We need the piece that joins hull, rotor boom and removable wing on the right of our drone. Sizes in mm: x forward, z up, and distance out from the centre line. It fills the agreed wing section from 260 out (hull, bonded) to 395 (wing root).

The hull has 9 x 6.3 slots at x 215, z 0 and x -115, z -4. Cables and air leave it through round-ended openings, 76 x 26 at x 0, z -4 and 108 x 32 at x 102, z 0. A 22 mm spar at x -60, z 0 reaches 346 out; a 19.9 mm wing joiner slides through on the same axis. The boom is a 25 mm tube, fore and aft at 360 out, z 0, with a locking slot on top at x -150 and, at x -60, a solid aluminium joint with a 20 mm cross hole for the wing joiner. Its motor leads come out inside the stub.

The wing brings an 8 mm pin at x 122, a 26 x 10 plug at x 32, and a pocket 21 x 11 x 18 deep at x -15, z 1, with an M5 bolt 10.5 outside the joint. The stub's outer end takes the plug's socket, also 26 x 10 and 12 deep, and a 3 mm plywood rib, both bonded in under the skin's edge. A cooling plate, 100 x 72.8, screws on below at x 50, 304 out, on 88 x 50.4. It carries two motor controllers, together 62 x 66 and 12 high, which stand inside the stub.

Rotors lift 65 N each at x ±432; the wing lifts 90 N about 318 beyond the joint. Twenty a year, no moulds.

Three tubes meet here inside a wing section, with cables passing between them. Only printing makes that in one piece without tooling, so it is PA12 powder with a 1 mm skin.

The boom runs in a sleeve 29 mm across and 454 mm long. Each rotor then acts 205 mm beyond its end, 13.3 N m, and a 1.5 mm web ties the sleeve to both skins. Two 30 x 9 slots let the motor leads out. A boss on top holds the insert of the screw that clocks the boom.

The bore is 22.3 mm for the spar and narrows to 20.4 mm outboard of the boom's axis for the joiner. A 20 x 10 tongue enters the wing's pocket by 17 mm, where the bolt pins it.

Two 6 mm pegs in the hull's slots set the incidence, and the slots leave the spar to place the stub fore and aft. A 30 mm hand hole below reaches the rear motor's leads.

The model, in FreeCAD:

```python
"""Right wing stub."""

import math
import FreeCAD as App
import Part
from FreeCAD import Vector

WALL = 1
END_RIB = 1.5
PLY = 3
EDGE = 0.7  # half the thickness of the trailing edge
STATIONS = (0.05, 0.2, 0.4, 0.6, 0.75, 0.9)  # fractions of the chord at which a section's heights are given
FOIL = (4.2, 7.0, 7.1, 5.2, 3.3, 1.3, 2.7, 4.1, 4.3, 3.8, 2.9, 1.4)  # reflexed section, % of chord above and below
BODY_Y = 260
BOOM_Y = 360
ROOT_Y = 395
TIP_Y = 1122
BOOM_CHORD = (197, -210, -3, -3)  # x of the leading and trailing edge, then their z
TIP_CHORD = (-219, -401, 13, 18)
ROOT_SWELL = (0, 0, 0.6, 2, 2.5, 1.5)  # the upper skin fills out from the wing's root to the body
STUB_PEG, STUB_PEG_AT = (6, 6), [(215, 0), (-115, -4)]  # pegs that set a wing stub's incidence
SPAR_X = -60
SPAR_D = 22
JOINER_D = 20
RIB_RECESS = PLY + 0.5  # a root rib and its glue stay under the skin's edge, on which the wing seats
PIN_X = 122
PIN_D = 8
PIN_Y = (376, 420)
TONGUE_X = -15
TONGUE_W = 20
TONGUE_L = 17
TONGUE_Z = (-4, 6)
BOLT_Y = ROOT_Y + 10.5
TONGUE_HOLE = 5.8
PLUG_X, WING_PLUG = 32, (26, 10, 12)
HAND_HOLE_D, HAND_HOLE_AT, HAND_HOLE_RIM = 30, (322, 0.79), 2  # reaches the rear motor's leads where they leave the boom
BOND = 0.3  # play across what is bonded in a printed or laser-cut piece
SLIDE = 0.4  # play across what slides in a printed piece
BOOM_D = 25
SLEEVE_D = 29
SLEEVE_X = 227
LEAD_SLOT, LEAD_SLOT_X = (30, 9), (135, -125)
LOCK_X, LOCK_Z = -150, 19
ESC, ESC_AT, ESC_SCREWS = (62, 30, 12), (50, 304, -19.5), (48, 36)  # two screws hold each of the two controllers
FIN_COUNT = 11
FIN_PITCH = 7.2
FIN_T = 0.8
COOLER, COOLER_SCREWS = (100, (FIN_COUNT - 1) * FIN_PITCH + FIN_T, 1.5), (88, 7 * FIN_PITCH)
FAR = 600  # beyond any section


def mix(a, b, t):
    return tuple(p + (q - p) * t for p, q in zip(a, b))


def foil(y, lead, trail, z_lead, z_trail):
    return (y, lead, trail, z_lead, z_trail, EDGE, *(h * (lead - trail) / 100 for h in FOIL))


def wing_row(y):
    row = foil(y, *mix(BOOM_CHORD, TIP_CHORD, (y - BOOM_Y) / (TIP_Y - BOOM_Y)))
    inboard = max(ROOT_Y - y, 0) / (ROOT_Y - BODY_Y)
    return (*row[:6], *(h + inboard * swell for h, swell in zip(row[6:12], ROOT_SWELL)), *row[12:])


def on_row(row, a):
    """A point of a section: a runs from -1 (trailing edge, below) through 0 (leading edge) to 1 (above)."""
    y, lead, trail, z_lead, z_trail, edge = row[:6]
    u = a * a
    fullness = sum((h - s * edge) / (math.sqrt(s) * (1 - s)) * math.prod((u - o) / (s - o) for o in STATIONS if o != s)
                   for s, h in zip(STATIONS, row[6:12] if a >= 0 else row[12:]))
    return Vector(lead + (trail - lead) * u, y, z_lead + (z_trail - z_lead) * u + a * ((1 - u) * fullness + abs(a) * edge))


def on_wing(y, a):
    return on_row(wing_row(y), a)


def spline(points):
    curve = Part.BSplineCurve()
    curve.interpolate(Points=points, Parameters=[float(k) for k in range(len(points))])
    return curve.toShape()


def profile(y, depth):
    """A section of the wing, set in by depth; it stops short of the thin trailing edge."""
    chord = on_wing(y, 0) - on_wing(y, 1)
    across = (on_wing(y, 0.5) - on_wing(y, -0.5)).cross(chord).normalize()
    last, steps = math.sqrt(1 - 10 * depth / chord.Length), list(range(33))

    def inset(a):
        normal = (on_wing(y + 1e-3, a) - on_wing(y, a)).cross(on_wing(y, a + 1e-4) - on_wing(y, a - 1e-4)).normalize()
        flat = normal - across * normal.dot(across)
        return on_wing(y, a) - flat * (depth / flat.dot(flat))

    upper, lower = ([inset(side * last * k / steps[-1]) for k in steps] for side in (1, -1))
    return Part.Wire([spline(upper), Part.LineSegment(upper[-1], lower[-1]).toShape(), spline(lower[::-1])])


def wing_skin(y0, y1, depth=0):
    return Part.makeLoft([profile(y, depth) for y in (y0, y1)], True, True)


def under_wing(y, u, offset):
    """The axis that stands on the wing's lower skin, outward."""
    here, ahead, outboard = (on_wing(y + dy, -math.sqrt(u - du)) for dy, du in ((0, 0), (0, 0.001), (1, 0)))
    way = (outboard - here).cross(ahead - here).normalize()
    return here + way * offset, way


def along_x(y):
    return Vector(0, y, 0), Vector(1, 0, 0)


def along_y(x):
    return Vector(x, 0, 0), Vector(0, 1, 0)


def along_z(x, y, z=0):
    return Vector(x, y, z), Vector(0, 0, 1)


def block(x=(-FAR, FAR), y=(-FAR, FAR), z=(-FAR, FAR)):
    return Part.makeBox(x[1] - x[0], y[1] - y[0], z[1] - z[0], Vector(x[0], y[0], z[0]))


def about(middle, width):
    return middle - width / 2, middle + width / 2


def rod(axis, d, start, end):
    base, way = axis
    return Part.makeCylinder(d / 2, end - start, base + way * start, way)


def peg(axis, d, length):
    """It stands on the axis' base and has a lead-in."""
    base, way = axis
    tip = Part.makeCone(d / 2, d / 2 - 1, 2, base + way * (length - 2), way)
    return rod(axis, d, -1, length - 2).fuse(tip)


def slot(x, z, size, y):
    """A slot of the given overall size, cut along y"""
    r = size[1] / 2
    a = size[0] / 2 - r

    def at(dx, dz):
        return Vector(x + dx, y[0], z + dz)

    edges = [Part.LineSegment(at(-a, -r), at(a, -r)), Part.Arc(at(a, -r), at(a + r, 0), at(a, r)),
             Part.LineSegment(at(a, r), at(-a, r)), Part.Arc(at(-a, r), at(-a - r, 0), at(-a, -r))]
    return Part.Face(Part.Wire([e.toShape() for e in edges])).extrude(Vector(0, y[1] - y[0], 0))


def bay(length, width, z0, z1, r=0):
    """A block in the middle of the controller bay, its heights taken from the seat"""
    box = block(about(ESC_AT[0], length), about(ESC_AT[1], width), (ESC_AT[2] + z0, ESC_AT[2] + z1))
    if r:
        upright = [e for e in box.Edges if e.BoundBox.XLength < 0.1 and e.BoundBox.YLength < 0.1]
        box = box.makeFillet(r, upright)
    return box


def grid(pitch, x=0, y=0):
    return [(x + i * pitch[0] / 2, y + j * pitch[1] / 2) for i in (1, -1) for j in (1, -1)]


HAND_HOLE = under_wing(*HAND_HOLE_AT, 0.4)


def stub_passage():
    """Cable and air way between the body and a wing stub"""
    y = about(BODY_Y, 2 * (END_RIB + 1))
    return [slot(0, -4, (76, 26), y), slot(102, 0, (108, 32), y)]


def root_openings(play):
    """What passes both root ribs, but for the tongue: joiner, plug and incidence pin"""
    start = PIN_Y[0] - 1
    return [rod(along_y(SPAR_X), JOINER_D + play, BOOM_Y, ROOT_Y),
            rod(along_y(PIN_X), PIN_D + play, start, ROOT_Y),
            block(about(PLUG_X, WING_PLUG[0] + BOND), (start, ROOT_Y), about(0, WING_PLUG[1] + BOND))]


def make_left_wing_stub():
    boom, spar = along_x(BOOM_Y), along_y(SPAR_X)
    screws = [along_z(x, y, ESC_AT[2]) for x, y in grid(COOLER_SCREWS, ESC_AT[0], ESC_AT[1])]
    face = ROOT_Y - RIB_RECESS

    web = block(y=about(BOOM_Y, END_RIB))  # web between the sleeve and both skins
    web = web.cut(slot(70, SLEEVE_D / 2 + 4.5, (60, 8), (0, ROOT_Y)))
    inside = web.multiFuse([
        rod(boom, SLEEVE_D - 0.5, -FAR, FAR),
        block(y=(face - END_RIB, face)),
        rod(spar, SPAR_D + 4, BOOM_Y - 30, face),
        block(x=about(SPAR_X, SPAR_D + 8), y=(BODY_Y, BODY_Y + 8)),
        rod(along_y(PIN_X), PIN_D + 5, BOOM_Y, face),
        block(x=about(TONGUE_X, TONGUE_W), y=(BOOM_Y, face), z=TONGUE_Z),
        bay(COOLER[0] + 4, COOLER[1] + 4, -18, 2),  # frame of the controller bay
        *[rod(screw, 9, 0, 6) for screw in screws],
    ])
    room = wing_skin(BODY_Y + END_RIB, ROOT_Y + 1, WALL).cut(inside)

    stub = wing_skin(BODY_Y, ROOT_Y).fuse(rod(boom, SLEEVE_D, -SLEEVE_X, SLEEVE_X))
    stub = stub.cut(room)
    stub = stub.cut(rod(boom, BOOM_D + SLIDE, -FAR, FAR))
    stub = stub.makeChamfer(0.6, [e for e in stub.Edges if isinstance(e.Curve, Part.Circle)
                                  and abs(e.Curve.Radius - (BOOM_D + SLIDE) / 2) < 0.01])

    tongue = block(x=about(TONGUE_X, TONGUE_W), y=(face, ROOT_Y + TONGUE_L), z=TONGUE_Z)
    tongue = tongue.makeChamfer(1, [e for e in tongue.Edges if e.CenterOfMass.y > ROOT_Y + TONGUE_L - 0.01])
    lock = along_z(LOCK_X, BOOM_Y)
    stub = stub.multiFuse([
        tongue,
        rod(lock, 12, BOOM_D / 2 + 0.4, LOCK_Z),
        *[peg((Vector(x, BODY_Y, z), Vector(0, -1, 0)), *STUB_PEG) for x, z in STUB_PEG_AT],
        rod(HAND_HOLE, HAND_HOLE_D + 7, -HAND_HOLE_RIM, 0),
    ])

    openings = [
        rod(along_z(TONGUE_X, BOLT_Y), TONGUE_HOLE, -10, 10),  # the wing bolt pins the tongue
        rod(spar, SPAR_D + BOND, 0, BOOM_Y),
        *root_openings(SLIDE),
        *stub_passage(),
        # the motor leads leave the sleeve
        *[slot(x, 0, LEAD_SLOT, (BOOM_Y - SLEEVE_D / 2 - 1, BOOM_Y)) for x in LEAD_SLOT_X],
        bay(COOLER[0] + 1, COOLER[1] + 1, -10, 0, 0.8),
        bay(ESC[0] + 14, ESC_SCREWS[1] + ESC[1] + 2, -1, 3, 2),
        *[rod(screw, 4, -1, 7) for screw in screws],
        rod(lock, 6, 0, LOCK_Z + 1),
        rod(HAND_HOLE, HAND_HOLE_D, -HAND_HOLE_RIM - 1, 1),
    ]
    for opening in openings:
        stub = stub.cut(opening)
    return stub.removeSplitter()


left = make_left_wing_stub()

result = left.mirror(Vector(0, 0, 0), Vector(0, 1, 0))
Part.show(result)
```
